This piece carries a complete 600 kg screw lift. Datum: its middle, underside z = 0.

- Rails: tops at z = 0, x = ±135, y = ±180 to ±220; M8 threads at x = −90, 0, 90, y = ±210; 8 mm dowels standing 10 up at (−120, −210) and (120, 210).
- Frame webs rise beyond x = ±145 at y = ±195.
- Four screw housings from below at (±113, ±113): spigot 52, M6 on a 64 circle.
- Gear axle at (0, 0), guide posts at (±150, ±50): spigots 20 x 19, clamped from below by 32 washers.
- Reducer from below at (140, 0): face at z = 8, body 60, pilot 40, M5 threads on a 52 circle.
- Sensor bracket: M5 at (−170, 27) and (−152, 27).
- Gears turn above z = 23.

One rail may take 7 kN, when the 600 kg stand 250 to its side of the middle. Indoors, 200 a year.

Guide posts and screws stay parallel only if this plate stays flat, so stiffness sets it: S235, 20 thick, laser-cut, with the fits bored on a mill. That also lets a washer clamp the 19 mm spigots. In the row of screw housings about 150 of section is left between holes; 7 kN × 85 mm on it gives about 60 MPa.

The outline is 330 long, narrows to 270 where the webs rise, and has a nose to x = ±180 at each end for the posts' washers and the sensor bracket.

One dowel enters a round hole. The other enters a slot running across the vehicle, which takes up error in the rails' spacing. The reducer sits in a pocket 62 across and 8 deep, and its screw heads are sunk 5.5 from above, clear of the gears. Three 70 windows save 1.8 kg. Zinc plating protects the plate and leaves the masked fits to size.

CAD program (build123d, mm):

```python
"""Lift base."""

import math
from build123d import *

WEB_Y = 195
LIFT_RAIL_L = 270
REDUCER_PILOT = 40
REDUCER_SCREW_CIRCLE = 52
BASE_T = 20
BASE_L = 330
BASE_W = 450
BASE_SCREW_X = 90
BASE_SCREW_Y = 210
DOWEL_X, DOWEL_D, DOWEL_SLOT_L, DOWEL_SLOT_DEPTH = 120, 8, 11, 12  # one dowel enters a hole, the other a slot
RECESS_UP, REDUCER_POCKET_D = 8, 62  # thrust bearings and reducer sit this far up in the base
MODULE = 2
CENTRAL_TEETH = 120
SCREW_TEETH = 40
PINION_TEETH = 20
HOUSING_D = 52
HOUSING_SCREW_CIRCLE = 64
POST_X = 150
POST_Y = 50
POST_D = 20
LIMIT_BRACKET_Y = 16
LIMIT_SCREW_X, LIMIT_FOOT, LIMIT_TAP = (-170, -152), 20, 10  # the sensors' bracket stands on the lift's base
SCREW_R, PINION_X = MODULE * (CENTRAL_TEETH + SCREW_TEETH) / 2, MODULE * (CENTRAL_TEETH + PINION_TEETH) / 2
SLIP = 0.03
LEAD_IN = 0.5
PITCH = {3: 0.5, 4: 0.7, 5: 0.8, 6: 1, 8: 1.25, 10: 1.5}
TAP_DRILL = {3: 2.5, 4: 3.3, 5: 4.2, 6: 5, 8: 6.8, 10: 8.5}
CLEAR = {3: 3.4, 4: 4.5, 5: 5.5, 6: 6.6, 8: 9, 10: 11}
COUNTERBORE_M5 = 9.5
ON, UNDER = (Align.CENTER, Align.CENTER, Align.MIN), (Align.CENTER, Align.CENTER, Align.MAX)
SIDES = (-1, 1)


def circle_of(diameter, count, start=0, x=0, y=0):
    turns = [math.radians(start + 360 * k / count) for k in range(count)]
    return [(x + diameter / 2 * math.cos(t), y + diameter / 2 * math.sin(t)) for t in turns]


def grid_of(length, width, x=0, y=0):
    return [(x + i * length / 2, y + k * width / 2) for i in SIDES for k in SIDES]


STATIONS = circle_of(2 * SCREW_R, 4, 45)
POSTS = grid_of(2 * POST_X, 2 * POST_Y)
HOUSING_SCREWS = [p for x, y in STATIONS for p in circle_of(HOUSING_SCREW_CIRCLE, 4, 0, x, y)]
BASE_SCREWS = [(x, side * BASE_SCREW_Y) for side in SIDES for x in (-BASE_SCREW_X, 0, BASE_SCREW_X)]
DOWELS = [(side * DOWEL_X, side * BASE_SCREW_Y) for side in SIDES]
LIMIT_HOLES = [(x, LIMIT_BRACKET_Y + LIMIT_FOOT - 9) for x in LIMIT_SCREW_X]


def mouths(part, diameter, z):
    """The mouths of all upright holes of that diameter at that height."""
    return [e for e in part.edges().filter_by(GeomType.CIRCLE) if abs(2 * e.radius - diameter) < 0.01 and abs(e.arc_center.Z - z) < 0.01]


def round_holes(places, diameter):
    with Locations(*places):
        Circle(diameter / 2, mode=Mode.SUBTRACT)


def drilled_depth(size, depth):
    return depth + 2 * PITCH[size]


def blind_thread(size, depth):
    """A tapped hole with its drill's run-out and point."""
    Cylinder(size / 2, depth, align=UNDER, mode=Mode.SUBTRACT)
    Cylinder(TAP_DRILL[size] / 2, drilled_depth(size, depth), align=UNDER, mode=Mode.SUBTRACT)
    with Locations((0, 0, -drilled_depth(size, depth))):
        Cone(0, TAP_DRILL[size] / 2, 0.3 * TAP_DRILL[size], align=UNDER, mode=Mode.SUBTRACT)


BASE_WINDOWS, BASE_WINDOW_D = [(-105, 0), (0, -90), (0, 90)], 70
LIFT_REDUCER_SCREWS = circle_of(REDUCER_SCREW_CIRCLE, 4, 45, PINION_X)
REDUCER_SCREW_SINK = 5.5

with BuildPart() as base:
    with BuildSketch() as flat:
        waist = WEB_Y - 30
        Polygon((0, -BASE_W / 2), (LIFT_RAIL_L / 2, -BASE_W / 2), (LIFT_RAIL_L / 2, -WEB_Y), (BASE_L / 2, -waist), (BASE_L / 2, -90), (BASE_L / 2 + 15, -60),
                (BASE_L / 2 + 15, 60), (BASE_L / 2, 90), (BASE_L / 2, waist), (LIFT_RAIL_L / 2, WEB_Y), (LIFT_RAIL_L / 2, BASE_W / 2), (0, BASE_W / 2), align=None)
        mirror(about=Plane.YZ)
        fillet(flat.vertices(), 8)
        round_holes(BASE_WINDOWS, BASE_WINDOW_D)
        round_holes(STATIONS, HOUSING_D)
        round_holes([(PINION_X, 0)], REDUCER_PILOT)
        round_holes([(0, 0), *POSTS], POST_D)
        round_holes(HOUSING_SCREWS, 6)
        round_holes(BASE_SCREWS, CLEAR[8])
        round_holes(DOWELS[1:], DOWEL_D + SLIP)
    extrude(amount=BASE_T)
    with Locations((PINION_X, 0)):
        Cylinder(REDUCER_POCKET_D / 2, RECESS_UP, align=ON, mode=Mode.SUBTRACT)
    with BuildSketch():
        with Locations(DOWELS[0]):
            SlotOverall(DOWEL_SLOT_L, DOWEL_D + 2 * SLIP, rotation=90)
    extrude(amount=DOWEL_SLOT_DEPTH, mode=Mode.SUBTRACT)
    with Locations(*[(x, y, BASE_T) for x, y in LIFT_REDUCER_SCREWS]):
        CounterBoreHole(CLEAR[5] / 2, COUNTERBORE_M5 / 2, REDUCER_SCREW_SINK)
    with Locations(*[(x, y, BASE_T) for x, y in LIMIT_HOLES]):
        blind_thread(5, LIMIT_TAP)
    chamfer(mouths(base, POST_D, BASE_T) + mouths(base, HOUSING_D, 0) + mouths(base, REDUCER_POCKET_D, 0) + mouths(base, DOWEL_D + SLIP, 0), LEAD_IN)

result = base.part
```
